This is the part that stands still while the body of a motorised phone stand turns on it. Heights are from its underside, all sizes in mm.

- Tripod nut, brass, 9.5 across and 6.5 long, grooved: on the axis, mouth at 0.
- Rubber pad, 25 across, 1 thick: under the middle, 0.5 proud.
- Ball bearing, 25 × 32 × 4: underside at 7.5; the inner ring is 27 across.
- Drive hub: its flange lies on the bearing at 11.5. Its pilot, 22 across with ribs to 22.27, reaches down to 8.7 and has a notch 1.75 wide. Three bosses end at 7, on radius 8.5, one opposite the notch, for 2.6 mm screws.
- Turning shell: bore 47.5 from 1.2 up, floor at 6. Five screw heads, 3.8 across on radius 20, hang from the floor down to 4.3 and turn with the shell.

A push on the stand puts 4.5 N m on the bearing. Fingertips must be able to hold the part against 0.5 N m. Indoor use, 200,000 a year.

One ABS moulding, formed over the brass nut, does all of this. The journal is 0.24 mm smaller than the bearing's bore and carries 18 crush ribs that are 0.09 mm tight, so the ring centres itself in spite of moulding tolerance. A shoulder 27 mm across carries the inner ring. The three screw bosses end 0.2 mm short of the hub's, so the screws clamp the ring and not the bosses. A key in the journal's bore fits the hub's notch.

The outer rim, 47 mm across, runs 0.25 mm from the shell's bore and floor. Under a hard push it touches and relieves the thin bearing.

Six pockets, 2.5 mm deep with 1.5 mm ribs between them, give the fingertips their hold and keep the walls thin. The screw wells open into the pad's recess, so the pad hides them.

The part in FreeCAD (millimetres):

```python
"""Base disc. Its underside is at z = 9, so each z here is 9 more than the height in the brief."""

import math
import FreeCAD as App
import Part
from FreeCAD import Vector

CORE_DRAFT = 0.7  # hidden walls and core pins
CORE_LEAN = math.tan(math.radians(CORE_DRAFT))
ORIGIN, Z_AXIS = Vector(0, 0, 0), Vector(0, 0, 1)
RIB_T = 1.2
STOUT_CLEAR_D = 2.9
STOUT_WELL_D = 5.3
DRAW = 0.2
BRIDGE_Z = 8.5
PAD_T = 1
TRIPOD_D = 6.35
BEARING_BORE = 25
BEARING_Z = 16.5
SHOULDER_R = 13.5
BEARING_PRESS, SEAT_RELIEF, CRUSH_RIBS, CRUSH_RIB_R, CRUSH_RIB_H = 0.09, 0.12, 18, 0.6, 2.6  # crush ribs centre the bearing's inner ring
CRUSH_LEAD = 0.5
DISC_R, DISC_Z, DISC_T, DISC_RIM_T, DISC_EDGE = 23.5, 9, 2, 1.25, 1.2
RIM_PLAY = 0.25  # filled with light silicone damping grease, 5 Pa s at most at 5 C: the rim stops the body coasting, and takes a hard push off the bearing
GRIPS, GRIP_R0, GRIP_R1, GRIP_Z, GRIP_RIB, DECK_Z = 6, 13.9, 21.3, 11.5, 1.5, 12.9  # fingertips hold the disc here while a 1/4-20 screw is tightened in the nut
GRIP_CORNER_R = 1.5
BASE_PAD_R = 12.5
NUT_D, NUT_L, NUT_GROOVE_D, NUT_GROOVE_W, NUT_CHAMFER = 9.5, 6.5, 8.3, 1.5, 0.3
NUT_BOSS_R, NUT_BOSS_Z = 6.7, DISC_Z + NUT_L
JOURNAL_BORE_R, JOURNAL_TOP_Z = 11.1, 19.8
HUB_SCREW_R = 8.5
HUB_SCREW_Z = 13.8
HUB_Z = 16
KEY_W = 1.6
KEY_ROOT_W = 2
FLOOR_Z = 15


def polar(r, angles):
    return [(r * math.cos(math.radians(a)), r * math.sin(math.radians(a))) for a in angles]


def turned(points):
    """A solid of revolution about Z from the (radius, z) points of its profile."""
    profile = [Vector(x, 0, z) for x, z in points]
    return Part.Face(Part.makePolygon(profile + profile[:1])).revolve(ORIGIN, Z_AXIS, 360)


def cored(d, depth):
    """A hole with draft that rises from its mouth at z = 0 and is d wide half way in."""
    return Part.makeCone(d / 2 + CORE_LEAN * depth / 2, d / 2 - CORE_LEAN * depth / 2, depth)


HUB_SCREWS = polar(HUB_SCREW_R, (90, 210, 330))


def make_tripod_nut():
    r, land = NUT_D / 2, (NUT_L - NUT_GROOVE_W) / 2
    # the bore is 1/4-20 UNC; both lands are knurled
    return turned([(TRIPOD_D / 2, NUT_CHAMFER), (TRIPOD_D / 2 + NUT_CHAMFER, 0), (r, 0), (r, land), (NUT_GROOVE_D / 2, land), (NUT_GROOVE_D / 2, NUT_L - land), (r, NUT_L - land),
                   (r, NUT_L), (TRIPOD_D / 2, NUT_L)])


def grip_outline(z, inset):
    """The round-cornered outline of the first grip pocket at height z, drawn in by inset."""
    pitch = 360 / GRIPS
    r0, r1 = GRIP_R0 + GRIP_CORNER_R, GRIP_R1 - GRIP_CORNER_R  # the corners' centres
    a0, a1 = [math.degrees(math.asin((GRIP_RIB / 2 + GRIP_CORNER_R) / r)) for r in (r0, r1)]

    def point(r, a, centre=Vector(0, 0, z)):
        x, y = polar(r, [a])[0]
        return centre + Vector(x, y, 0)

    corners = []
    for r, a, start, end in ((r1, a1, -90, a1), (r1, pitch - a1, pitch - a1, pitch + 90),
                             (r0, pitch - a0, pitch + 90, pitch - a0 + 180), (r0, a0, a0 + 180, 270)):
        corners.append([point(GRIP_CORNER_R - inset, b, point(r, a)) for b in (start, (start + end) / 2, end)])
    c1, c2, c3, c4 = corners
    curves = [Part.Arc(*c1), Part.Arc(c1[2], point(GRIP_R1 - inset, pitch / 2), c2[0]),
              Part.Arc(*c2), Part.LineSegment(c2[2], c3[0]),
              Part.Arc(*c3), Part.Arc(c3[2], point(GRIP_R0 + inset, pitch / 2), c4[0]),
              Part.Arc(*c4), Part.LineSegment(c4[2], c1[0])]
    return Part.Wire([c.toShape() for c in curves])


def grip_pockets():
    inset = (GRIP_Z - DISC_Z) * math.tan(math.radians(1))
    pocket = Part.makeLoft([grip_outline(DISC_Z, 0), grip_outline(GRIP_Z, inset)], True, True)
    return [pocket.rotated(ORIGIN, Z_AXIS, i * 360 / GRIPS) for i in range(GRIPS)]


def crush_ribs(r):
    """Round ribs with a lead-in, whose middles stand on a circle of radius r."""
    ribs = []
    for x, y in polar(r, [(90 + 360 * i) / CRUSH_RIBS for i in range(CRUSH_RIBS)]):
        rib = Part.makeCylinder(CRUSH_RIB_R, CRUSH_RIB_H, Vector(x, y, BEARING_Z))
        lead = Part.makeCone(CRUSH_RIB_R, CRUSH_RIB_R / 2, CRUSH_LEAD, Vector(x, y, BEARING_Z + CRUSH_RIB_H))
        ribs.append(rib.fuse(lead))
    return ribs


def key_outline(z, inset):
    x, y = KEY_W / 2 - inset, (KEY_ROOT_W + 0.2) / 2 - inset
    return Part.makePolygon([Vector(i * x, j * y - JOURNAL_BORE_R, z) for i, j in ((-1, -1), (1, -1), (1, 1), (-1, 1), (-1, -1))])


floor_z, pad_z, rim_z, r = DISC_Z + DISC_T, BRIDGE_Z + PAD_T, FLOOR_Z - RIM_PLAY, BEARING_BORE / 2 - SEAT_RELIEF
# the rim runs inside the skirt of the lower shell; the journal carries the bearing
disc = turned([(NUT_GROOVE_D / 2 - 0.2, pad_z), (BASE_PAD_R + 0.2, pad_z), (BASE_PAD_R + 0.2, DISC_Z), (DISC_R - DISC_EDGE, DISC_Z), (DISC_R, DISC_Z + DISC_EDGE),
               (DISC_R - 0.05, rim_z - 0.3), (DISC_R - 0.35, rim_z), (DISC_R - DISC_RIM_T + 0.05, rim_z), (DISC_R - DISC_RIM_T, DECK_Z), (SHOULDER_R + 0.65, DECK_Z),
               (SHOULDER_R + 0.05, DECK_Z + 0.6), (SHOULDER_R, BEARING_Z), (r, BEARING_Z), (r - 0.04, JOURNAL_TOP_Z - 0.2), (r - 0.3, JOURNAL_TOP_Z), (JOURNAL_BORE_R + 0.3, JOURNAL_TOP_Z),
               (JOURNAL_BORE_R, JOURNAL_TOP_Z - 0.3), (JOURNAL_BORE_R - 0.08, floor_z), (NUT_BOSS_R + 0.05, floor_z), (NUT_BOSS_R, NUT_BOSS_Z - 0.4), (NUT_BOSS_R - 0.4, NUT_BOSS_Z),
               (NUT_GROOVE_D / 2 - 0.2, NUT_BOSS_Z)])
disc = disc.multiFuse(crush_ribs((BEARING_BORE + BEARING_PRESS) / 2 - CRUSH_RIB_R)).removeSplitter()

# the bosses also tie the nut to the journal
boss_r, boss_h = STOUT_WELL_D / 2 + RIB_T + 0.1, HUB_Z - DRAW - floor_z
bosses = [Part.makeCone(boss_r, boss_r - boss_h * math.tan(math.radians(1)), boss_h, Vector(x, y, floor_z)) for x, y in HUB_SCREWS]
disc = disc.multiFuse(bosses).removeSplitter()

# the key that clocks the hub
key_top_z = JOURNAL_TOP_Z - 0.4
key = Part.makeLoft([key_outline(floor_z, 0), key_outline(key_top_z, CORE_LEAN * (key_top_z - floor_z))], True, True)
disc = disc.fuse(key).removeSplitter()

for pocket in grip_pockets():
    disc = disc.cut(pocket)
for x, y in HUB_SCREWS:
    disc = disc.cut(cored(STOUT_WELL_D, HUB_SCREW_Z - pad_z).translated(Vector(x, y, pad_z)))
    disc = disc.cut(Part.makeCylinder(STOUT_CLEAR_D / 2, HUB_Z - HUB_SCREW_Z, Vector(x, y, HUB_SCREW_Z)))
disc = disc.cut(make_tripod_nut().translated(Vector(0, 0, DISC_Z)))

result = disc.removeSplitter()
Part.show(result)
```
